A benchtop chiller's front frame joins base to deck, 507.8 mm apart; on lifting, half the drained 32 kg hangs from the deck's fixings at x ±112.1, 492.5 up and 11.3 behind the front face. From the middle of the base's top, it is fixed at x ±45, 13 behind that face, and holds the condenser at x ±85, 38 and 268 up; shelf at x ±28, 271; grille magnets, 16 across, at x ±58, 272; fascia at x ±85, 297 and 495; and an electrical roof at x −60 and 5, 464. Air must reach fins at x ±75, 13 to 275.5 up, whose end plates touch the frame; a circuit board 120 × 76, centred at x −16, 335 up, must come out forwards, and screws at x 88, 330 and 464 up, need a driver, as do the power supply's at x −65 and 9, 380 up; the controller's back, 136 wide, reaches in through the face, up to 439; a cable-tie mount snaps into a 4.8 hole at x −85, 333 up; 1,500 a year, indoors.

The frame has to tie deck to base, hold the condenser, shelf and front skin, and still let air and a circuit board through. It is 1.2 mm DC01, laser-cut, folded and powder-coated: a channel 224.2 wide with flanges 22 deep, in which pressed nuts take the deck's screws.

Lifting puts 32 × 9.81 / 4 = 78 N on each side. It pulls on the flange, 11.3 behind the face, so the pillar bends too. At the thinnest one, beside an 8 mm driver hole, face and flange keep (27.1 + 20.8) × 1.2 = 57.5 mm², whose middle lies 5.9 in front of the deck's screw and 8.5 inboard of the flange: 1.4 MPa of pull and 2.6 of bending make 4 MPa at the flange's free edge. DC01 yields at 140 or more.

The lower window, 150 × 243, is as wide as the fins. It stops 12 mm below the magnets' screws, which need metal round them. So the fins' top 15.5 mm and lowest 4 lie behind metal, and air reaches them only through the 8 mm gap between frame and fins. The upper one, 154 × 159, lets the board out with 1 mm to spare at its left edge and 3 below. The foot is only 144 wide, so it passes between the condenser's end plates with 3 mm on each side.

The part in OpenSCAD (millimetres):

```openscad
// Front frame.

$fn = 96;

T = 1.2;  // panels, frames, deck and tank; inside bend radius one thickness
THICK = 2;  // base, shelf and brackets
BEND = 2 * T;
FLANGE = 22;  // a flange that takes screws
CLEAR_3 = 3.4;
CLEAR_4 = 4.8;
CLINCH_4 = 5.4;  // clinch nut's hole
WIDTH = 230;
HEIGHT = 536;
SKIRT_PLAY = 0.5;  // for the side panels' paint and the folds' tolerance
BODY_X = WIDTH / 2 - T - SKIRT_PLAY;
BODY_Y = 220;
FOOT_H = 25;
FLOOR = FOOT_H + THICK;
CEILING = HEIGHT - T;
MAGNET_H = 11.5;
FRAME_X = BODY_X - T;
FRAME_Y = BODY_Y - T - MAGNET_H;
INNER_Y = FRAME_Y - T;
RECESS_Z = 424;
INTAKE_Z = [44, 287];
BAY_WINDOW_X = 77;
BAY_WINDOW_Z = [321, 480];
WINDOW_R = 5;
SKIRT_SCREW_Y = 196;
SKIRT_SCREW_Z = 519.5;
BAY_FLOOR = 312;
FIN_PITCH = 2.5;
FIN_STACKS = 4;  // the fins leave the press in counted stacks, which are laced one after the other
FIN_COUNT = 15;
CONDENSER_X = FIN_STACKS * FIN_COUNT * FIN_PITCH / 2;
CONDENSER_SCREW_X = 85;
SWITCH_X = 102;
PLATE_TOP = 505;
SADDLE_HOLE = 4.8;
FOOT_GAUGE = 13;  // from a sheet's face to the screws in its foot
FLANGE_GAUGE = 14;  // and in its other flanges
FOOT_SCREW_X = 45;
FASCIA_SCREW_X = 85;
FASCIA_SCREW_Z = [324, 522];  // behind skirt and grille
CONDENSER_SCREW_Z = [65, 295];
SHELF_SCREW_X = 28;
MAGNET_X = 58;
MAGNET_Z = 299;
ROOF_SCREW_X = [-60, 5];
SWITCH_SCREW_PITCH = 134;
DRIVER_HOLE = 8;
SIDES = [1, -1];
eps = 0.01;

// Places on the front, as [x, z] in the cabinet.
FASCIA_SCREWS = [for (s = SIDES) [s * FASCIA_SCREW_X, FASCIA_SCREW_Z[0]]];
FASCIA_TOP_SCREWS = [for (s = SIDES) [s * FASCIA_SCREW_X, FASCIA_SCREW_Z[1]]];  // turned from the sides, with the deck on
CONDENSER_SCREWS = [for (s = SIDES, z = CONDENSER_SCREW_Z) [s * CONDENSER_SCREW_X, z]];
SHELF_SCREWS = [for (s = SIDES) [s * SHELF_SCREW_X, BAY_FLOOR - FLANGE_GAUGE]];
MAGNET_SCREWS = [for (s = SIDES) [s * MAGNET_X, MAGNET_Z]];
ROOF_SCREWS = [for (x = ROOF_SCREW_X) [x, PLATE_TOP - FLANGE_GAUGE]];
SWITCH_PLATE_SCREWS = [for (s = SIDES) [SWITCH_X - FLANGE_GAUGE, RECESS_Z + s * SWITCH_SCREW_PITCH / 2]];
SADDLES = [[-FASCIA_SCREW_X, 360]];

// A rectangle with rounded corners.
module window(x0, x1, y0, y1, radius) {
    offset(r = radius)
        translate([x0 + radius, y0 + radius])
            square([x1 - x0 - 2 * radius, y1 - y0 - 2 * radius]);
}

// Section of a sheet folded once: the outer corner at the origin, legs a along x and b along y.
module fold(a, b) {
    intersection() {
        square([a, b]);
        difference() {
            window(0, a + BEND, 0, b + BEND, BEND);
            window(T, a + 2 * BEND, T, b + 2 * BEND, BEND - T);
        }
    }
}

// An opening through the front sheet.
module front_window(x, z) {
    translate([0, -INNER_Y + eps, 0])
        rotate([90, 0, 0])
            linear_extrude(T + 2 * eps)
                window(-x, x, z[0], z[1], WINDOW_R);
}

// Holes through the front sheet.
module holes(spots, d, reach = 4) {
    for (p = spots)
        translate([p[0], -FRAME_Y, p[1]])
            rotate([90, 0, 0])
                cylinder(d = d, h = 2 * reach, center = true);
}

module frame() {
    difference() {
        union() {
            // front sheet and its side flanges
            translate([0, 0, FLOOR + BEND])
                linear_extrude(CEILING - FLOOR - BEND)
                    for (m = [0, 1])
                        mirror([m, 0])
                            translate([-FRAME_X, -FRAME_Y])
                                fold(FRAME_X + 1, FLANGE);
            // foot
            rotate([90, 0, 90])
                linear_extrude(2 * (CONDENSER_X - 3), center = true)
                    translate([-FRAME_Y, FLOOR])
                        fold(FLANGE, 10);
        }
        front_window(CONDENSER_X, INTAKE_Z);
        front_window(BAY_WINDOW_X, BAY_WINDOW_Z);  // the power board comes out here, and the supply's screws are reached
        holes(SWITCH_PLATE_SCREWS, DRIVER_HOLE);
        holes(concat(CONDENSER_SCREWS, SHELF_SCREWS, ROOF_SCREWS, FASCIA_TOP_SCREWS), CLEAR_4);
        holes(MAGNET_SCREWS, CLEAR_3);
        // clinch nuts for the deck, the fascia and the foot
        for (s = SIDES)
            translate([s * FRAME_X, -SKIRT_SCREW_Y, SKIRT_SCREW_Z])
                rotate([0, 90, 0])
                    cylinder(d = CLINCH_4, h = 8, center = true);
        holes(FASCIA_SCREWS, CLINCH_4);
        for (s = SIDES)
            translate([s * FOOT_SCREW_X, FOOT_GAUGE - FRAME_Y, FLOOR])
                cylinder(d = CLINCH_4, h = 8, center = true);
        holes(SADDLES, SADDLE_HOLE);
    }
}

// The frame's own origin is at the foot of its front face.
translate([0, FRAME_Y, -FLOOR])
    frame();
```
